- Front end of a 60 mm servo motor: bolts it to the machine and carries the front bearing. 50,000 a year.
- Datum: mounting face; distances run rearward, angles anticlockwise seen from the rear.
- Machine: 60 mm square face, pilot 50 h7 x 3 high, four M5 screws on a 70 mm circle at 45°.
- Bearing 35 mm outside, from 0.4 to 11.4 mm; its outer ring must slide.
- Bearing cover: 46.4 mm across, rim 0.8 thick with its front at 0. Three M2 x 6 screws on a 42 mm circle at 90°, 210° and 330° hold it against 110 N.
- Frame: begins at 12.5 mm, bore 53 mm, 60 mm square with 10.5 mm corner recesses.
- Four M3 tie screws on a 60 mm circle at 31° + 90°k, tips at 5.5 mm.
- Loads: 315 N across at the bearing, 3.82 N m torque.
- Dust, coolant splash, 90 °C.

The pilot, the mounting face and the bearing seat must agree, so they are turned in one chucking, after painting. The blank is die-cast in A380, which suits 50,000 a year, and its spigot and tie screw holes are machined before painting and masked for it: a film of 0.03 mm a side would add 0.06 mm to the spigot, which has only 0.03 mm of play in the frame.

The flange is 6 mm thick. Behind it the corners step back for the M5 heads. A spigot of 52.97 mm, 2 mm long, centres the frame.

A ring pocket cored from behind leaves a bearing wall of 2 to 2.5 mm and a floor only 2.2 mm thick. That is little thread for the cover's M2 screws, so three low ribs raise it to 5.2 mm where they enter.

The tie screws get blind holes, which stop short of the mounting face and keep splash out. With the tips at 5.5 mm, 7 mm of thread engages. The four lobes without tie screws are cored as well, which keeps the casting's sections even. The 35 mm seat is bored straight through, so the outer ring can slide.

The model, in CadQuery:

```python
"""Front bracket. Origin on the mounting face."""

import math
import cadquery as cq

SQUARE = 60
FRAME_AT = 12.5
RECESS, RECESS_R, EDGE_R = 10.5, 4, 2  # the corner recesses clear the heads of the mounting screws
SEAM = 0.3  # edge break at each seam
LEAD_IN = 0.3
DRAFT, CORE_DRAFT = 1, 3
SPIGOT_PLAY, SPIGOT_LENGTH, SPIGOT_BORE = 0.03, 2, 49.6
SCREW_CIRCLE, SCREW_ANGLE = 60, 31  # eight lobes: tie screws (TIE_ANGLES) and plain cores (COVER_ANGLES) take turns
TIE_ANGLES = [SCREW_ANGLE + 90 * k for k in range(4)]
COVER_ANGLES = [90 - SCREW_ANGLE + 90 * k for k in range(4)]
M2 = 2
M3 = 3
M3_CORE = 2.5
DRILL_POINT = 118
FLANGE_T, FLANGE_R = 6, 4
BOLT_CIRCLE, BOLT_HOLE = 70, 5.5
PILOT_D, PILOT_HIGH, PILOT_BORE = 50, 3, 47
FRONT_BEARING = (15, 35, 11)  # 6202-2Z C3, for a tight and warm inner ring; its outer ring slides
POCKET_D, POCKET_FLOOR, CAST_R = 39, 3, 0.8  # cored from behind
RIB_LONG, RIB_WIDE, RIB_TOP = 7, 4.6, 6
LIGHTENING_D = 4.2  # cores in the four idle lobes
TIE_THREAD, TIE_DRILL = 8, 9.5
CAP_T = 0.8
CAP_CIRCLE, CAP_ANGLES = 42, [90, 210, 330]
FRONT_SEAT_D = 53


def polar(radius, angle):
    return radius * math.cos(math.radians(angle)), radius * math.sin(math.radians(angle))


def slope(angle):
    return math.tan(math.radians(angle))


def revolved(corners):
    """Half a section (radius, z), revolved about z."""
    return cq.Workplane("XZ").polyline(corners).close().revolve(360, (0, 0, 0), (0, 1, 0))


SHOULDER = SQUARE / 2 - RECESS
TIE_POINTS = [polar(SCREW_CIRCLE / 2, a) for a in TIE_ANGLES]
COVER_POINTS = [polar(SCREW_CIRCLE / 2, a) for a in COVER_ANGLES]
BOLT_POINTS = [polar(BOLT_CIRCLE / 2, 45 + 90 * k) for k in range(4)]
CAP_POINTS = [polar(CAP_CIRCLE / 2, a) for a in CAP_ANGLES]

spigot_d = FRONT_SEAT_D - SPIGOT_PLAY

body_outline = (
    cq.Sketch()
    .rect(SQUARE, 2 * SHOULDER)
    .rect(2 * SHOULDER, SQUARE)
    .clean()
    .vertices("not (>X or <X or >Y or <Y)")
    .fillet(RECESS_R)
    .reset()
    .vertices(">X or <X or >Y or <Y")
    .fillet(EDGE_R)
    .reset()
)
flange_outline = cq.Sketch().rect(SQUARE, SQUARE).vertices().fillet(FLANGE_R).reset()

flange = cq.Workplane("XY").placeSketch(flange_outline).extrude(FLANGE_T, taper=DRAFT)
pilot = cq.Workplane("XY").circle(PILOT_D / 2).extrude(-PILOT_HIGH).edges("<Z").chamfer(LEAD_IN)
spigot = (
    cq.Workplane("XY")
    .workplane(offset=FRAME_AT)
    .circle(spigot_d / 2)
    .extrude(SPIGOT_LENGTH)
    .edges(">Z")
    .chamfer(LEAD_IN)
)
bracket = (
    cq.Workplane("XY")
    .placeSketch(body_outline)
    .extrude(FRAME_AT, taper=DRAFT)
    .faces(">Z")
    .edges()
    .chamfer(SEAM)
    .union(flange)
    .union(pilot)
    .union(spigot)
)

# recess for the bearing cover, and the bearing's seat
seat_r = FRONT_BEARING[1] / 2
bracket = bracket.cut(
    revolved(
        [
            (0, -PILOT_HIGH),
            (PILOT_BORE / 2, -PILOT_HIGH),
            (PILOT_BORE / 2, CAP_T),
            (seat_r + LEAD_IN, CAP_T),
            (seat_r, CAP_T + LEAD_IN),
            (seat_r, FRAME_AT),
            (SPIGOT_BORE / 2, FRAME_AT),
            (SPIGOT_BORE / 2 + SPIGOT_LENGTH * slope(CORE_DRAFT), FRAME_AT + SPIGOT_LENGTH),
            (0, FRAME_AT + SPIGOT_LENGTH),
        ]
    )
)

# a ring pocket, crossed by three low ribs that take the bearing cover's screws
lean = (FRAME_AT - POCKET_FLOOR) * slope(CORE_DRAFT)
pocket = (
    revolved(
        [
            (POCKET_D / 2, FRAME_AT),
            (POCKET_D / 2 + lean, POCKET_FLOOR),
            (SPIGOT_BORE / 2 - lean, POCKET_FLOOR),
            (SPIGOT_BORE / 2, FRAME_AT),
        ]
    )
    .faces("<Z")
    .edges()
    .fillet(CAST_R)
)
ribs = (
    cq.Workplane("XY")
    .workplane(offset=POCKET_FLOOR)
    .polarArray((POCKET_D + SPIGOT_BORE) / 4, CAP_ANGLES[0], 360, len(CAP_ANGLES))
    .rect(RIB_LONG, RIB_WIDE)
    .extrude(RIB_TOP - POCKET_FLOOR, taper=CORE_DRAFT)
)
bracket = bracket.cut(pocket).union(ribs)

core = cq.Solid.makeCone(
    LIGHTENING_D / 2 - lean, LIGHTENING_D / 2, FRAME_AT - POCKET_FLOOR, pnt=cq.Vector(0, 0, POCKET_FLOOR)
)
bracket = bracket.cut(cq.Workplane("XY").pushPoints(COVER_POINTS).eachpoint(lambda loc: core.moved(loc)))

bracket = bracket.cut(cq.Workplane("XY").pushPoints(BOLT_POINTS).circle(BOLT_HOLE / 2).extrude(FLANGE_T))

# blind threads over their tap drill
tie_hole = revolved(
    [
        (0, FRAME_AT),
        (M3 / 2, FRAME_AT),
        (M3 / 2, FRAME_AT - TIE_THREAD),
        (M3_CORE / 2, FRAME_AT - TIE_THREAD),
        (M3_CORE / 2, FRAME_AT - TIE_DRILL),
        (0, FRAME_AT - TIE_DRILL - M3_CORE / 2 / slope(DRILL_POINT / 2)),
    ]
).val()
bracket = bracket.cut(cq.Workplane("XY").pushPoints(TIE_POINTS).eachpoint(lambda loc: tie_hole.moved(loc)))

bracket = bracket.cut(cq.Workplane("XY").pushPoints(CAP_POINTS).circle(M2 / 2).extrude(FRAME_AT))

result = bracket
```
